Four flat driver tabs stand at one end of a power module, and something must hold them while plugs are pushed on and pulled off. Positions are from the module's centre, heights from its underside.

- Tabs, 0.5 mm thick, stand at x = -48, y = ±7.5 and ±13.5. Below height 18 each is 3.2 mm wide, centred at x = -47, down to 6. Each has a 1.6 mm hole at 16.5 and a solder eye at 7.5.
- A lead, 1.15 mm over its insulation, leaves each eye towards the centre, at y = ±8.3 and ±12.7. Handling must not strain the solder.
- Free room: x = -50.2 to -42.6, y = ±14.9, from the metal floor at 3.3 to the cover's ceiling at 20.9. The cover is lowered on afterwards; its partition at x = -42.6 hangs down to 9, and the leads pass under it.
- 50 N on each tab, both ways.
- Flame class V-0; gel curing at up to 150 °C.
- 100,000 a year.

I mould the holder round the tabs in glass-filled, flame-retardant PBT; the plastic that fills the 1.6 mm holes locks them in. The deck is 7 x 29.4 mm and 3 mm thick, small enough for the cover's walls to centre it.

Three webs, 7 x 1.6 mm, stand on the floor and reach to 0.1 mm below the ceiling. Push and pull therefore both end in compression: 200 N over the webs' chamfered tops, about 26 mm², is 8 MPa. A dab of silicone takes up the last play.

Two combs hang from the deck just inside the eyes. Their 1.05 mm slots squeeze the insulation by 0.1 mm, so a tug on a lead stops there. The slots open downwards with a lead-in: the leads are pressed in with the holder upside down, and the mould needs no slide. Chamfers on the upper edges guide the cover on.

The part in CadQuery (millimetres):

```python
"""Tab holder. Its origin lies at x = -46.5 from the module's centre; y and z are the module's."""

import cadquery as cq

BASE_T = 3
BOW_R = 3600  # of the baseplate, whose top is the metal floor; as pressed, its underside is 0.3 convex between the screw holes; soldering leaves about 0.1, which the screws press flat
ROOF_Z = 22.7
WALL = 1.8
LEAD_IN = 0.5  # chamfer on the holder's upper edges, for lowering the cover
RIB_DRAFT = 0.5
FRONT, BACK = -1, 1
TAB_T = 0.5
TAB_X, SENSE_TAB_Y, GATE_TAB_Y = 48, 7.5, 13.5
SHANK_X, SHANK_W, KEY_D, EYE_Z = 1, 3.2, 1.6, 7.5
HOLDER_X, HOLDER_L, HOLDER_W, HOLDER_R, HOLDER_Z, DECK_T = -46.5, 29.4, 7, 1.2, 18, 3  # leaves room at the partition for the stub of the mould's gate
WEB_L, WEB_T, HOLDER_PLAY = 7, 1.6, 0.1
COMB_X, COMB_Z, COMB_L, COMB_T, COMB_R = -43.8, 5.5, 7.6, 1.2, 0.5  # strain relief for a pair of leads
COMB_SLOT, COMB_MOUTH = 1.05, 0.3  # squeezes a lead's insulation by 0.1
LEAD_D = 1.15
CEILING_Z = ROOF_Z - WALL
TAB_YS = (-GATE_TAB_Y, -SENSE_TAB_Y, SENSE_TAB_Y, GATE_TAB_Y)
DECK_Z = HOLDER_Z - DECK_T
KEY_Z = HOLDER_Z - DECK_T / 2
WEB_Y = (SENSE_TAB_Y + GATE_TAB_Y) / 2
LEAD_PITCH = GATE_TAB_Y - SENSE_TAB_Y - TAB_T - LEAD_D  # a pair's leads lie on the faces that its tabs turn to each other


def rounded_rectangle(length, width, radius):
    return cq.Sketch().rect(length, width).vertices().fillet(radius)


def bow(height):
    """The ball that bounds the baseplate at this height above its underside"""
    ball = cq.Workplane("XY").sphere(BOW_R - height)
    return ball.rotate((0, 0, 0), (0, 1, 0), -90).translate((0, 0, BOW_R))


def comb():
    """Hangs from the deck across a web. A pair's leads are pressed into its slots, which relieve the solder eyes and keep the leads under the partition"""
    rib = (
        cq.Workplane("XY", origin=(0, 0, DECK_Z))
        .placeSketch(rounded_rectangle(COMB_T, COMB_L, COMB_R))
        .extrude(COMB_Z - DECK_Z, taper=RIB_DRAFT)
    )
    leads = cq.Workplane("YZ", origin=(0, 0, COMB_Z)).rarray(LEAD_PITCH, 1, 2, 1)
    slots = leads.slot2D(2 * (EYE_Z - COMB_Z) + COMB_SLOT, COMB_SLOT, 90).extrude(COMB_T, both=True)
    mouths = (
        cq.Workplane("YZ", origin=(0, 0, COMB_Z))
        .rarray(LEAD_PITCH, 1, 2, 1)
        .polygon(4, COMB_SLOT + 2 * COMB_MOUTH)
        .extrude(COMB_T, both=True)
    )
    return rib.cut(slots).cut(mouths)


def holder_body():
    """A deck that the case's end room centres, and three webs that take a plug's push to the baseplate and its pull to the ceiling"""
    holder = (
        cq.Workplane("XY", origin=(0, 0, DECK_Z))
        .placeSketch(rounded_rectangle(HOLDER_W, HOLDER_L, HOLDER_R))
        .extrude(DECK_T, taper=RIB_DRAFT)
        .faces(">Z").edges().chamfer(LEAD_IN)
    )
    for end_z in (BASE_T, CEILING_Z - HOLDER_PLAY):
        webs = (
            cq.Workplane("XY", origin=(0, 0, DECK_Z))
            .rarray(1, WEB_Y, 1, 3)
            .rect(WEB_L, WEB_T)
            .extrude(end_z - DECK_Z, taper=RIB_DRAFT)
        )
        holder = holder.union(webs)
    holder = holder.faces(">Z").edges("|Y").chamfer(LEAD_IN)
    for side in (FRONT, BACK):
        holder = holder.union(comb().translate((COMB_X - HOLDER_X, side * WEB_Y, 0)))
    # the webs stand on the baseplate's top, which is slightly hollow
    return holder.intersect(bow(BASE_T).translate((-HOLDER_X, 0, 0)))


def make_tab_holder():
    """Moulded round the four tabs"""
    holder = holder_body()
    for y in TAB_YS:
        # the holder's plastic fills the key in the shank
        shank = (
            cq.Workplane("XZ", origin=(-TAB_X - HOLDER_X + SHANK_X, y, KEY_Z))
            .rect(SHANK_W, 2 * DECK_T)
            .circle(KEY_D / 2)
            .extrude(TAB_T / 2, both=True)
        )
        holder = holder.cut(shank)
    return holder


result = make_tab_holder()
```
